- Main body of an electronics housing that bridges two posts on a driverless truck.
- Datum: the middle of the lower front edge; y backward, z up.
- Post tops below, from x = ±205 to ±400: four M8 bolts each at x = ±235 and ±290, y = 60 and 115. Cables rise at x = ±316 to ±384, y = 33 to 117.
- Inside: a rack 740 wide and 348 high, held by M4 screws at x = 0 and ±170, y = 39. It is served from behind.
- On top, at z = 371: a lidar's feet on M5 screws at x = ±88, y = 18 and 132, its cable at y = 75; an antenna with an M16 stud at x = -256, y = 85.
- Below: lamps on M16 studs at x = ±115, y = 95.
- Separate side plates, 3 thick, end at x = ±400. A rear cover takes M5 screws at x = ±330, y = 173.
- A lift mast passes 30 in front.
- About 24 kg to carry: 8 of equipment, 8 of rack, 8 of rear cover and lidar stand. 120 a year.

The rack is served from behind and a mast passes in front, so the housing should be closed at the front and fully open at the rear. A channel does that with two bends: floor, front and top from one blank, with no seam on the mast's side.

I use 3 mm S235, cut by laser. The channel is 794 long, so the side plates close its ends flush at 800. The front is 371 high and takes the rack with room above it. The top is 187 deep, so it reaches the cover's screws; the floor stops at 167. Between the posts only 410 mm is unsupported, and the tall front wall stiffens that span for 24 kg.

Floor and top carry all the holes. The cable openings have corners of 10. For the lidar and the cover I provide holes of 7 for weld nuts, since 3 mm is thin for M5 threads that are undone at service.

The model, in build123d:

```python
"""Head shell, drawn in the truck's coordinates: the brief's datum lies at x = 0, y = 325, z = 1675."""

from build123d import *

SIDES = (-1, 1)
CUT = Mode.SUBTRACT
UP = (0, 0, 1)
DOWN = (0, 0, -1)
CLEAR = {3: 3.4, 4: 4.5, 5: 5.5, 6: 6.6, 8: 9, 10: 11, 12: 13.5, 16: 17.5}
WELD_NUT_HOLE = 7
HALF = 400
SHEET_T, SHEET_R = 3, 4
HEAD_Y, HEAD_Z, HEAD_BACK = 325, (1675, 2046), 512
HEAD_BOLTS = [(x, y) for x in (235, 290) for y in (385, 440)]
POST_DUCT = (352, 400)
COVER_CHIN = 497
COVER_TOP_SCREWS = [(s * 330, 498) for s in SIDES]
SPOT_X, SPOT_Y, ANTENNA = 115, 420, (-256, 410)
LIDAR_Y = 400
STOOL_HALF = 72
STOOL_DEPTH = 128
STOOL_LEG = 14
STOOL_SCREWS = [(a * (STOOL_HALF + 16), b * (STOOL_DEPTH - STOOL_LEG) / 2) for a in SIDES for b in SIDES]
RACK_SCREWS = [(x, 364) for x in (-170, 0, 170)]


def aim(point, way, clock=None):
    return Location(Plane(point, x_dir=clock, z_dir=way))


def outline(points):
    """A face through corners (u, v) or (u, v, radius)."""
    face = Face(Wire.make_polygon([p[:2] for p in points]))
    for u, v, *radius in points:
        if radius and radius[0]:
            face = face.fillet_2d(radius[0], [face.vertices().sort_by_distance((u, v, 0))[0]])
    return face if face.normal_at().Z > 0 else -face


def strip(points, thick, radius=0):
    """The section of a bent sheet that lies to the left of these corners; a third number is that bend's outer radius."""
    path = [Vector(*p[:2]) for p in points]
    ways = [(b - a).normalized() for a, b in zip(path, path[1:])]
    near, far = [], []
    for p, given, before, after in zip(path, points, [ways[0], *ways], [*ways, ways[-1]]):
        q = p + Vector(0, 0, 1).cross(before + after) * (thick / (1 + before.dot(after)))
        outer, turn = given[2] if len(given) > 2 else radius + thick, before.cross(after).Z
        radii = (0, 0) if abs(turn) < 1e-9 else (outer, outer - thick) if turn > 0 else (outer - thick, outer)
        near.append((p.X, p.Y, radii[0]))
        far.append((q.X, q.Y, radii[1]))
    return outline(near + far[::-1])


def panel(u0, u1, v0, v1, radius=0, mode=Mode.ADD):
    add(outline([(u0, v0, radius), (u1, v0, radius), (u1, v1, radius), (u0, v1, radius)]), mode=mode)


def rod(point, way, d, length, mode=Mode.ADD):
    with Locations(aim(point, way)):
        Cylinder(d / 2, length, align=(Align.CENTER, Align.CENTER, Align.MIN), mode=mode)


def bore(point, way, d, length):
    rod(point, way, d, length, CUT)


def prism(face, plane, start, end, mode=Mode.ADD):
    extrude(plane.offset(start) * face, end - start, plane.z_dir, mode=mode)


def post_duct(side, mode=CUT):
    panel(side * (POST_DUCT[0] - 36), side * (POST_DUCT[0] + 32), POST_DUCT[1] - 42, POST_DUCT[1] + 42, 10, mode)


(low, top), half = HEAD_Z, HALF - SHEET_T
with BuildPart() as part:
    prism(strip([(HEAD_BACK, top), (HEAD_Y, top), (HEAD_Y, low), (COVER_CHIN - 5, low)], SHEET_T, SHEET_R), Plane.YZ, -half, half)
    with BuildSketch(Plane.XY.offset(low)):
        for s in SIDES:
            post_duct(s, Mode.ADD)
    extrude(amount=SHEET_T, mode=CUT)
    for (x, y), d in [*[((s * x, y), CLEAR[8]) for s in SIDES for x, y in HEAD_BOLTS], *[((s * SPOT_X, SPOT_Y), 16.5) for s in SIDES], *[(p, CLEAR[4]) for p in RACK_SCREWS]]:
        bore((x, y, low), UP, d, SHEET_T)
    for (x, y), d in [(ANTENNA, 16.5), ((0, LIDAR_Y), 20), *[((x, LIDAR_Y + y), WELD_NUT_HOLE) for x, y in STOOL_SCREWS], *[(p, WELD_NUT_HOLE) for p in COVER_TOP_SCREWS]]:
        bore((x, y, top), DOWN, d, SHEET_T)

result = part.part
```
